A prosthetic thumb pivots on this shaft between two cheeks.

Measured from the middle plane between the cheeks:
- The cheeks stand from 7.5 to 11.5 mm on each side. Each has a bronze bush with a 4 mm bore, 4 mm long.
- A crank with a 4 mm bore turns together with the shaft, through 70 degrees. It reaches from 0.3 mm on one side of the middle plane to 7.3 mm on the other, where its M3 set screw points at the axis 3.5 mm from the middle plane.
- A lever with a 4 mm bore, from 0.5 to 7.3 mm on the side away from the set screw, normally moves with the crank, but turns on the shaft by 68 degrees when the thumb is released.

Further needs:
- Up to about 1,000 N at one bush, when the motor stalls on a blocked thumb.
- Nothing may stand out beyond the cheeks, and the shaft must come out sideways for service.
- Greased, ten a year.

All the bores are reamed to 4 mm, so the running clearance comes off the shaft: it is ground to 3.96 mm. Its length of 23 mm ends flush with the cheeks, and 0.3 mm chamfers lead it through bushes, crank and lever.

Flush is slightly too long, though. The crank can shift 0.2 mm toward the cheek on the set screw's side and 0.4 mm toward the other, where the lever has play as well, and it takes the shaft along. An end can then stand out by that much, which misses the need. The shaft must become 0.2 mm shorter at the set screw's end and 0.4 mm at the other, so 22.4 mm long, with the notch left where it is in the crank.

The chamfer leaves 3.7 mm of the bush to carry the shaft, so at 1,000 N it sees 1,000/(4 × 3.7) = about 68 MPa. With the shortened shaft, shifted as far as it goes, 3.1 mm are left: 1,000/(4 × 3.1) = about 81 MPa. Under that pressure a soft shaft would score, so I use drawn bar of 420 stainless steel, hardened and then ground.

The set screw needs a flat, or it would only hold by friction and raise a burr that jams the shaft in its bores. A notch 5 mm long, with its floor 1.5 mm from the axis, keeps the screw's mark below the running surface. Its ends also catch the screw if the shaft creeps sideways by 1 mm. The notch stays within the crank, so both bushes and the lever run on the full round.

The model, in build123d:

```python
"""Thumb shaft, along z; the middle plane between the cheeks is at z = 17.5."""

from build123d import *

GRIP_Y = 17.5  # z of the middle plane between the cheeks
PIVOT, PIVOT_PLAY = 4, 0.04
LEAD_IN = 0.3
THUMB_SET_Y = 3.5
CHEEK_GAP = 15
CHEEK = 4
CHASSIS_WIDTH = CHEEK_GAP + 2 * CHEEK
SHAFT_FLAT = 1.5
NOTCH = 5


def add_turned(*profile):
    """Revolves a closed profile of (diameter, z) about z."""
    with BuildSketch(Plane.XZ) as section:
        with BuildLine():
            Polyline([(d / 2, z) for d, z in profile], close=True)
        make_face()
    revolve(section.sketch, Axis.Z)


def add_block(xs, ys, zs, mode=Mode.ADD):
    with Locations((min(xs), min(ys), min(zs))):
        Box(*(abs(b - a) for a, b in (xs, ys, zs)), align=Align.MIN, mode=mode)


def pin_profile(d, z0, z1, edge=LEAD_IN):
    return [(d - 2 * edge, z0), (d, z0 + edge), (d, z1 - edge), (d - 2 * edge, z1)]


def solid(outside):
    """Closes a turned profile on the axis."""
    return [(0, outside[0][1]), *outside, (0, outside[-1][1])]


SHAFT_D = PIVOT - PIVOT_PLAY
THUMB_SHAFT = pin_profile(SHAFT_D, GRIP_Y - CHASSIS_WIDTH / 2, GRIP_Y + CHASSIS_WIDTH / 2)
KNUCKLE_NOTCH, THUMB_NOTCH = [(y - NOTCH / 2, y + NOTCH / 2) for y in (GRIP_Y, GRIP_Y + THUMB_SET_Y)]  # THUMB_NOTCH takes the set screw; the other notch is not on this shaft


def cut_flat(flat, z0, z1):
    add_block((-10, -flat), (-10, 10), (z0, z1), Mode.SUBTRACT)


with BuildPart() as shaft:
    add_turned(*solid(THUMB_SHAFT))
    cut_flat(SHAFT_FLAT, *THUMB_NOTCH)

result = shaft.part
```
